This part leads a relay's 60 Hz flux from the core's foot to the edge on which the armature rocks, and ties the magnet to the base. Take x from the socket face, z from the body's underside, y from the centreline.

- Core: 6.5 mm shank, upright at x = 17.2, fixed for good. Pole face and rocking seat share z = 17.5; the rocking edge is at x = 28.
- Armature: 1.2 mm thick, with a neck 20.1 mm wide and 1.9 mm long at that edge, to be located sideways and lengthwise.
- Base: slot 10.52 mm wide, z = 1.9 to 3.54; seat at x = 8.4; recess 0.9 mm deep at the slot's outer end.
- Bobbin keys: they straddle a 14 mm width, x = 8.5 to 10.8.
- Spring: 5.1 N, 0.5 mm wire, its lower hook at x = 30.5, z = 5; adjustable.
- A 1.9 mm wire crosses the upright part at y = 11, z = 12.7. Two more pass beside it at y = ±12.8, z = 10, within the cover's walls at y = ±13.9.

500,000 a year.

Soft steel DC01, 1.6 mm thick, is stamped and bent once into an L, then annealed for easy magnetising. The seat is ground so that it can lie level with the pole.

The body is 23 mm wide. At its narrowest, beside the spring tab's opening, the leg keeps 18 x 1.6 = 28.8 mm², against 33 mm² in the core. The notch for the wire goes in to y = 8.5 and is open to the side, so nothing is threaded.

Two ears rise 1.4 mm above the seat. Their inner faces at y = ±10.2 leave the armature's neck 0.15 mm a side.

The spring's tab is lanced from the leg itself and bent outwards. Notches narrow it to 1.8 mm to hold the hook, and bending it sets the force.

The core's hole is 6.45 mm for a press fit, countersunk below for a flared tail. The 10.4 mm tongue slides through the base, its 10.6 mm root bites, and its end is spread 0.5 mm a side in the recess.

The part in build123d (millimetres):

```python
"""Yoke. The solid's z = 0 is the foot's underside, 1.9 mm above the body's underside; x and y are the brief's."""

from math import radians
from build123d import *

BARB = 0.2
BASE_X = 5.6
SEAT_X = 8.4
YOKE_T, YOKE_R, YOKE_Z, YOKE_W = 1.6, 0.8, 1.9, 23
PIVOT_X, PIVOT_Z = 28, 17.5
HEEL_X, HEEL_Z = PIVOT_X - YOKE_T - YOKE_R, YOKE_Z + YOKE_T + YOKE_R
TONGUE_W, TONGUE_X, TONGUE_RECESS, SPREAD = 10.4, 0.2, 0.9, 0.5
TOE_W, TOE_X = 14, 11.3
EAR_IN, EAR_TIP, EAR_OUT, EAR_H = 10.2, 12, 13.6, 1.4
TAB_W, TAB_L, TAB_ROOT, HOOK_NECK, NOTCH_D = 3.2, 3.6, 0.4, 1.8, 1.6  # the spring tab starts above the heel's bend
CORE_X = 17.2
CORE_D = 6.5
TAIL_SINK = 0.4
CORE_PRESS = 0.05
SPRING_ARM = 2.5
FLIP = Rot(180, 0, 0)
ALONG = (Align.MIN, Align.CENTER, Align.MIN)
ON_X = (Align.MIN, Align.CENTER, Align.CENTER)
YOKE_FOOT = [(TONGUE_X, TONGUE_W / 2, 0.5), (BASE_X + 0.2, TONGUE_W / 2, 0), (BASE_X + 0.8, (TONGUE_W + BARB) / 2, 0),
             (SEAT_X, (TONGUE_W + BARB) / 2, 0), (SEAT_X, TOE_W / 2, 0.5), (TOE_X, TOE_W / 2, 0.5),
             (TOE_X, YOKE_W / 2, 0.8), (HEEL_X, YOKE_W / 2, 0)]
NEAR_NOTCH = [(10.3, YOKE_W / 2, 0.8), (11.5, 10, 0.8), (13.7, 10, 0.8)]
FAR_NOTCH = [(10, YOKE_W / 2, 0.8), (11.2, 8.5, 1.5), (14.5, 8.5, 1.5)]  # the wire at y = 11 passes clear of its edges
EAR = [(15.5, EAR_OUT, 0.8), (17, EAR_OUT, 0.8), (PIVOT_Z + EAR_H, EAR_TIP, 0.8), (PIVOT_Z + EAR_H, EAR_IN, 0.3), (PIVOT_Z, EAR_IN, 0)]
NEAR_LEG, FAR_LEG = ([(z - HEEL_Z, y, r) for z, y, r in [(HEEL_Z, YOKE_W / 2, 0), *notch, *EAR]] for notch in (NEAR_NOTCH, FAR_NOTCH))
TAB = [(0, TAB_W / 2, 0), (TAB_L, TAB_W / 2, 0)]
TAB_NOTCHES = [(SPRING_ARM - YOKE_R, side * (HOOK_NECK + NOTCH_D) / 2, NOTCH_D) for side in (-1, 1)]


def whole(half, other=None):
    """A half outline and its mirror image, or that of the other half where the two differ."""
    return half + [(x, -y, r) for x, y, r in reversed(other or half)]


def outline(half, other=None):
    with BuildSketch() as sketch:
        Polygon(*[(x, y) for x, y, _ in reversed(whole(half, other))], align=None)
        for x, y, r in whole(half, other):
            if r:
                fillet(sketch.vertices().sort_by_distance((x, y))[0], r)
    return sketch.sketch


def plate(half, t, holes=(), other=None):
    with BuildPart() as part:
        with BuildSketch():
            add(outline(half, other))
            for x, y, d in holes:
                with Locations((x, y)):
                    Circle(d / 2, mode=Mode.SUBTRACT)
        extrude(amount=t)
    return part.part


def bend(width, t, r, angle):
    """A bend that starts at the origin along +x and turns up."""
    with BuildPart() as part:
        with BuildSketch(Plane.YZ):
            Rectangle(width, t, align=(Align.CENTER, Align.MIN))
        revolve(axis=Axis((0, 0, t + r), (0, -1, 0)), revolution_arc=angle)
    return part.part


def beyond(t, r, angle):
    """Where the flange after that bend starts."""
    return Pos(0, 0, t + r) * Rot(0, -angle, 0) * Pos(0, 0, -t - r)


def k_factor(t, r):
    return 0.38 if r <= t else 0.43 if r <= 3 * t else 0.5


def allowance(t, r, angle):
    return radians(angle) * (r + k_factor(t, r) * t)


staked = True

square, turn = beyond(YOKE_T, YOKE_R, 90), allowance(YOKE_T, YOKE_R, 90)
heel = Pos(HEEL_X, 0, 0)
leg = heel * square
tab = leg * Pos(TAB_ROOT, 0, YOKE_T) * FLIP
with BuildPart() as yoke:
    add(plate(YOKE_FOOT, YOKE_T))
    with Locations(Pos(CORE_X, 0, 0) * FLIP):
        CounterSinkHole((CORE_D - CORE_PRESS) / 2, CORE_D / 2 + TAIL_SINK, counter_sink_angle=90)
    add(heel * bend(YOKE_W, YOKE_T, YOKE_R, 90))
    add(leg * plate(FAR_LEG, YOKE_T, [(TAB_ROOT + turn + x, y, d) for x, y, d in TAB_NOTCHES], NEAR_LEG))
    with Locations(tab):  # the spring tab is lanced out of the leg; the hook lies in its notches
        Box(turn + TAB_L, TAB_W, YOKE_T, align=ALONG, mode=Mode.SUBTRACT)
    add(tab * bend(TAB_W, YOKE_T, YOKE_R, 90))
    add(tab * square * plate(TAB, YOKE_T, TAB_NOTCHES))
    if staked:  # the tongue's corners are spread in the base's recess
        with Locations((TONGUE_X, 0, YOKE_T / 2)):
            Box(TONGUE_RECESS - TONGUE_X, TONGUE_W + 2 * SPREAD, YOKE_T, align=ON_X)

result = yoke.part
```
